**Background:** The gaps behind the end rings of a transformer's coils must be packed, the upper ones after the coils have been dried and pressed, so that a short circuit cannot shift the rings.

**Requirements** (mm; x from the coil's limb, y from the core's mid-plane)

- Fill a gap of nominally 3 between a ring and its backing. Drying changes the upper gaps a little.
- Between phases, the backing is the yoke with its blocks, from x = 169 and within y = ±105.
- At the core's ends, it is a beam from x = 147 to 197 and within y = ±170.
- The upper packings are driven in from the front, along y. Between phases they pass a tape band that ends at x = 165 and a sleeved rod that begins at x = 208.9.
- Insulate, and keep thickness under load in oil at up to 100 °C.
- Eight go into each transformer: 2,400 a year.

The narrowest way in decides the width. Between tape band and rod sleeve there is 208.9 − 165 = 43.9 mm. A strip 38 mm wide passes with about 6 mm to spare in all, and it also lies wholly on the 50 mm beams at the core's ends. One size therefore serves all eight places.

Its length of 210 mm matches the yoke and its blocks, so it is backed from front to rear.

The thickness is the nominal gap, 3 mm. For the upper places the fitter picks a sheet to suit what drying has left, and drives it in tight.

Pressboard insulates, bears compression in oil and comes as flat sheet. The strip is a plain rectangle, so it is die-cut, which leaves no charred edge near the windings. It has no holes, since pressure and glue hold it between the ring and its backing.

The model, in CadQuery:

```python
"""Ring shim. Packs an end ring against a beam or the top yoke's step blocks. The upper ones are chosen to suit and driven in when the dried coils have been pressed.

The origin is the middle of its lower face, which lies 188.2 from the limb between phases and 172 at the core's ends."""

import cadquery as cq

STEPS = [(215, 46), (205, 79), (190, 110), (175, 133), (155, 156), (130, 177), (100, 196), (65, 210)]  # strip width, stack depth
CORE_Y = STEPS[-1][1] / 2
BOARD = 3  # pressboard between core and frame, and between the phases
SHIM_W = 38  # it passes between a tie rod and a yoke band
length = SHIM_W
width = 2 * CORE_Y
height = BOARD

result = cq.Workplane("XY").box(length, width, height, centered=(True, True, False))
```
